A drone pilot's camera tilts between two side plates. This part is its main housing: it holds the lens and sensor board and carries the pivot.

Datum: where the tilt axis crosses the lens axis. Sizes in mm.
- Side plates 28 apart. An M2 screw on the tilt axis enters from each side, into a brass insert 3 across and 4 long.
- Lens thread M12 × 0.5; a lock ring 15.4 across bears on the front at 14.
- Sensor board 22.6 square and 1 thick, its front face 2.6 behind the datum. Holes at ±9.5 both ways.
- Four 1.6 mm thread-forming screws come from behind and reach 4.3 past that face.
- A lid closes the back at 5 behind the datum.
- The microphone on the board, at (-6.8, -7.5), needs an opening.
- A deck lies 14.6 above the axis, open 19 wide for the lens from 5 behind the axis forward; tilt is 0 to 75°.
- Crashes, dust, low weight. 2,000 a year.

Bosses, lugs and a thin shell in one small piece suit moulded ABS, which is tough and takes screws well.

The shell is 26 mm square with 1.3 mm walls, and a 1° draft lets it leave the mould. Toward the lens it becomes a cone and then a neck 14.6 mm across. That slims the front enough to swing through the deck's opening.

A lug on each side brings the width to 28 mm, so the side plates clamp on the lugs and not on the thin walls. Each lug is drilled 2.7 mm for its insert, which is knurled and set with heat. The insert is 3 mm across, so it bites 0.15 mm into the ABS all round. In a 3 mm hole nothing would grip it, and it would turn or pull out. The neck is moulded with an 11 mm bore, then opened to 11.5 mm and threaded M12 over 3.7 mm, because a fine thread in the mould would need an unscrewing core.

Four corner bosses seat the sensor board 2.6 mm behind the axis. Their pilot holes are 4.9 mm deep, so the screws don't bottom. A 1.3 mm hole serves the microphone.

The part in CadQuery (millimetres):

```python
"""Camera case. The origin is the datum: x runs along the tilt axis, z toward the lens, and y is up at zero tilt.
Without threaded, the case as it leaves the mould."""

from math import radians, tan
import cadquery as cq

CAM_W = 28
CASE_W = 26
CASE_WALL = 1.3
CASE_CORNER = 3.2
CASE_BACK = -5
CASE_NECK_R = 7.3
CASE_FRONT = 14
CASE_THROAT = 10.3
CASE_CONE = [(17.6, 0.5), (13, 5.5), (CASE_NECK_R + 0.1, 12)]  # radius, z
CASE_SCREWS = 9.5
CASE_LUG_W = 6
INSERT_D, INSERT_L = 3, 4  # brass, M2
INSERT_HOLE = INSERT_D - 0.3  # the knurled insert is set with heat, and bites into the ABS
CASE_LUG_IN = CAM_W / 2 - INSERT_L
MICROPHONE_AT, MICROPHONE_D = (-6.8, -7.5), 1.3
CASE_PILOT_DEPTH = 4.9
SENSOR_T = 1
SENSOR_Z = -3.6
LENS_THREAD = 12
DRAFT = 1


def camera_shell(wall, neck=CASE_NECK_R):
    """The case's outside (wall 0) or the room in it: a drafted square that runs into a cone and a neck."""
    cone = [(r - 0.75 * wall, z - 0.67 * wall) for r, z in CASE_CONE]
    throat = (neck + 0.06, CASE_THROAT) if wall else cone[2]
    square = cq.Sketch().rect(CASE_W - 2 * wall, CASE_W - 2 * wall).vertices().fillet(CASE_CORNER - wall)
    shell = (
        cq.Workplane("XY", origin=(0, 0, CASE_BACK))
        .placeSketch(square)
        .extrude(CASE_FRONT - CASE_BACK, taper=DRAFT)
    )
    turned = (
        cq.Workplane("XZ")
        .polyline([(0, CASE_BACK), (cone[0][0], CASE_BACK), cone[0], cone[1], throat, (neck, CASE_FRONT), (0, CASE_FRONT)])
        .close()
        .revolve(360, (0, 0, 0), (0, 1, 0))
    )
    if not wall:
        turned = turned.edges(cq.selectors.RadiusNthSelector(1)).fillet(2)  # where the cone meets the neck
    return shell.intersect(turned)


threaded = True

outside, ledge = camera_shell(0), SENSOR_Z + SENSOR_T

# bosses for the sensor board
bosses = (
    cq.Workplane("XY", origin=(0, 0, ledge))
    .rarray(2 * (CASE_SCREWS + 0.4), 2 * (CASE_SCREWS + 0.4), 2, 2)
    .eachpoint(cq.Solid.makeCone(2.3, 2.45, 8), True)
)
spread = 2 * 10 * tan(radians(DRAFT))
lug = (
    cq.Workplane("XY", origin=(CASE_LUG_IN + 2, 0, ledge))
    .rect(4, CASE_LUG_W - 0.6)
    .workplane(offset=10)
    .rect(4 + spread, CASE_LUG_W - 0.6 + spread)
    .loft()
)
room = (
    camera_shell(CASE_WALL, neck=(LENS_THREAD - 1) / 2)
    .cut(bosses)
    .cut(lug)
    .cut(lug.mirror("YZ"))
)

lean = 8 * tan(radians(DRAFT))
lugs = (
    cq.Workplane("YZ", origin=(-CAM_W / 2, 0, 0))
    .polyline([
        (CASE_LUG_W / 2, CASE_BACK),
        (CASE_LUG_W / 2 - lean, CASE_LUG_W / 2),
        (-CASE_LUG_W / 2 + lean, CASE_LUG_W / 2),
        (-CASE_LUG_W / 2, CASE_BACK),
    ])
    .close()
    .extrude(CAM_W)
    .edges("|X and >Z")
    .fillet(2.4)
)
drafted = (
    cq.Workplane("XY", origin=(0, 0, CASE_BACK))
    .rect(CAM_W, CAM_W)
    .extrude(CASE_FRONT - CASE_BACK, taper=0.6 * DRAFT)
)
pilots = (
    cq.Workplane("XY", origin=(0, 0, ledge))
    .rarray(2 * CASE_SCREWS, 2 * CASE_SCREWS, 2, 2)
    .eachpoint(cq.Solid.makeCone(0.68, 0.6, CASE_PILOT_DEPTH), True)
)
microphone = cq.Workplane(
    obj=cq.Solid.makeCone(
        MICROPHONE_D / 2 + 0.05, MICROPHONE_D / 2 - 0.05, 5, pnt=cq.Vector(*MICROPHONE_AT, CASE_CONE[1][1])
    )
)
case = outside.union(lugs).intersect(drafted).cut(room).cut(pilots).cut(microphone)
if threaded:
    case = case.cut(cq.Workplane("YZ", origin=(-CAM_W / 2, 0, 0)).circle(INSERT_HOLE / 2).extrude(CAM_W))
    case = case.cut(cq.Workplane("XY").circle(LENS_THREAD / 2).extrude(CASE_FRONT))

result = case
```
